This part joins the slewing spindle of a floor-mounted lifting arm to the head that turns on it. Datum: the spindle's axis, x towards the arm.

The spindle is of C45 steel and ends in a spigot 110 mm in diameter and 25 tall, above a collar of 120. The spigot's top edge is bevelled 10 wide and 15 deep. The head's 20 mm base plate lies on top and is held by six M12 × 45 screws at a radius of 105, the first 30° from x. A brake carrier, 10 thick, also lies on top, with two M12 × 25 screws at x = 104, y = ±20. The brake's body hangs beside this part from x = 123 outwards, 70 wide.

The joint passes a bending moment of 7 kN m in any direction. Indoors, dry. We need 60 a year.

The moment has to get from six screws into the spigot. On a 105 mm radius the most loaded screw sees 2 × 7,000 / (6 × 0.105) = 22 kN, which an M12 holds if its thread is deep enough. A plate as thick as the spigot is tall gives 25 mm of thread, about two diameters, and ends flush for the head.

I cut it by laser from 25 mm S355, a grade that welds well. It is a plain disc of 242 mm: that leaves at least 9 mm outside the tapped holes and 2 mm to the brake's body. The 110.4 bore slips over the spigot, so the disc rests on the collar. A fillet weld goes there and a groove weld fills the bevel, one on each face, so the moment isn't left to a single seam. The spindle's C45 welds less readily than the disc: beside a weld made cold it hardens and can crack. So both parts are heated to about 250 °C first, kept there until the last run is in, and left to cool slowly under a blanket. The eight M12 holes are drilled and tapped through.

The model, in OpenSCAD:

```openscad
// Spindle flange.

$fn = 240;

SPINDLE_FLANGE_D = 242;
SPINDLE_FLANGE_T = 25;
SPIGOT_D = 110;
HEAD_BOLT_R = 105;
HEAD_BOLTS = [for (k = [0:5]) 30 + 60 * k];
TONGUE_SCREWS = [[-56, -20], [-56, 20]];
SLEW_PAD_R = 160;

eps = 0.01;

// Places on a circle about z.
module round_about(radius, angles) {
    for (a = angles)
        translate([radius * cos(a), radius * sin(a), 0])
            children();
}

module hole(d) {
    translate([0, 0, -eps])
        cylinder(d = d, h = SPINDLE_FLANGE_T + 2 * eps);
}

module flange() {
    difference() {
        cylinder(d = SPINDLE_FLANGE_D, h = SPINDLE_FLANGE_T);
        hole(SPIGOT_D + 2 * 0.2);
        round_about(HEAD_BOLT_R, HEAD_BOLTS)
            hole(12);
        for (p = TONGUE_SCREWS)
            translate([SLEW_PAD_R + p[0], p[1], 0])
                hole(12);
    }
}

flange();
```
